M10 bolts clamp a bearing housing and a gearbox plate to opposite faces of a hollow aluminium rail on a tracked robot. The rail's thin inner walls can't take that squeeze. This part carries it.
- Rail: 38.1 mm from face to face, with a 16 mm hole straight through.
- The M10 bolt passes along the middle of the hole.
- The housing has a 12 mm bolt hole and the plate an 11 mm one; both lie flat on the rail.
- Bolt tension: about 15 kN.
- Housing and plate must still grip the rail itself.
- Slides in by hand. Four a year.

The load is pure compression along the bolt, so a plain tube does it. Outside it is 15.8 mm, which slides into the 16 mm hole; the bore is 11 mm, normal clearance for M10. That leaves a ring of 101 mm², and 15 kN gives 148 MPa. C45 steel takes that with room to spare.

Length is the real decision. A sleeve as long as the rail is thick, or longer, could hold the housing off the rail, and the joint would then slip. At 38.0 mm it is 0.1 mm short: the bolt first closes the rail by that tenth, which grips it, and then the sleeve stops any further crushing. But extruded rail can be some 0.2 mm over or under its 38.1 mm. In a 37.9 mm rail a 38.0 mm sleeve stands 0.1 mm proud, and the housing loses its grip. So each sleeve is made for its own hole: the rail is measured there, and the sleeve is faced 0.1 mm shorter, which comes to between 37.8 and 38.2 mm. The program draws the one for a rail of 38.1 mm. It is turned, drilled and faced to length from bar.

The part in build123d (millimetres):

```python
"""Rail sleeve."""

from build123d import *

UP = (Align.CENTER, Align.CENTER, Align.MIN)
CLEAR = {3: 3.4, 4: 4.5, 5: 5.5, 6: 6.6, 8: 9, 10: 11}  # ISO 273 clearance holes
RAIL = 38.1
SLEEVE_HOLE, SLEEVE_SHORT = 16, 0.1  # steel sleeves take the bearing bolts' load off the hollow profile
# The length is nominal: face each sleeve SLEEVE_SHORT shorter than the rail measured at its hole
SLEEVE_D, SLEEVE_L = SLEEVE_HOLE - 0.2, RAIL - SLEEVE_SHORT

with BuildPart() as sleeve:
    Cylinder(SLEEVE_D / 2, SLEEVE_L, align=UP)
    Hole(CLEAR[10] / 2)

result = sleeve.part
```
